Inside a generator's control cabinet, two removable front pans carry and cover the instruments. A post at each side wall takes their screws. Datum: the corner between side wall and shelf.

- The cabinet's sheets are 2 mm steel; its lid is fitted later, its underside 511 above the shelf.
- Screws: M5, 63 from the wall, at heights of 48, 168, 268 and 458.
- The pans lie flat against the post's front. Their ends stop 51 from the wall, and their folded-back edges begin 79 from it.
- Load: the weight of a controller, and hands pressing its buttons.
- The pans come off for service, so the threads are used again and again.
- 800 a year, for either side.

A flat bar is all this needs, provided it holds a thread. The cabinet's own 2 mm sheet would give an M5 screw two and a half turns; 5 mm of S235 gives six. The outline and pilot holes are cut by laser, then the four holes are drilled and tapped.

It is 75 wide from the wall. That supports the last 24 mm of each pan, puts the screws 12 mm from the free edge, and stops 4 mm short of the pans' folded edges.

Its height of 509 leaves 2 mm under the lid, so the lid never rides on it. The post is welded along the wall and at its foot on the shelf, which makes it stiff against pushing hands.

Holes and outline are the same from both faces, so one piece serves left and right.

CAD program (OpenSCAD, mm):

```openscad
// Stands on the shelf against a side wall, and takes the screws of both fascia pans.
// x runs from the cabinet's middle and z from the ground: the corner between side wall and shelf lies at x = 401, z = 1562

$fn = 96;

EAVE = 2075;
BAY_HALF = 405;  // between the corner posts
SHEET = 2;  // canopy and cabinet
TAPPED_T = 5;  // strips and tabs that are welded to it to take an M5 thread
CABINET_HALF = BAY_HALF - SHEET;
CABINET_IN = CABINET_HALF - SHEET;
SHELF_Z = 1560;
CABINET_TOP = EAVE - SHEET;
FASCIA_HALF = 350;
FASCIA_POST = 75;
FASCIA_SCREWS = [for (z = [1830, 2020]) [FASCIA_HALF - 12, z]];
FASCIA_COVER_SCREWS = [for (z = [1610, 1730]) [FASCIA_HALF - 12, z]];

module fascia_post() {
    rotate([90, 0, 0])
        linear_extrude(TAPPED_T, center = true)
            difference() {
                translate([CABINET_IN - FASCIA_POST, SHELF_Z + SHEET])
                    square([FASCIA_POST, CABINET_TOP - 2 - SHELF_Z - SHEET]);
                for (screw = concat(FASCIA_SCREWS, FASCIA_COVER_SCREWS))
                    translate(screw)
                        circle(d = 5);
            }
}

fascia_post();
```
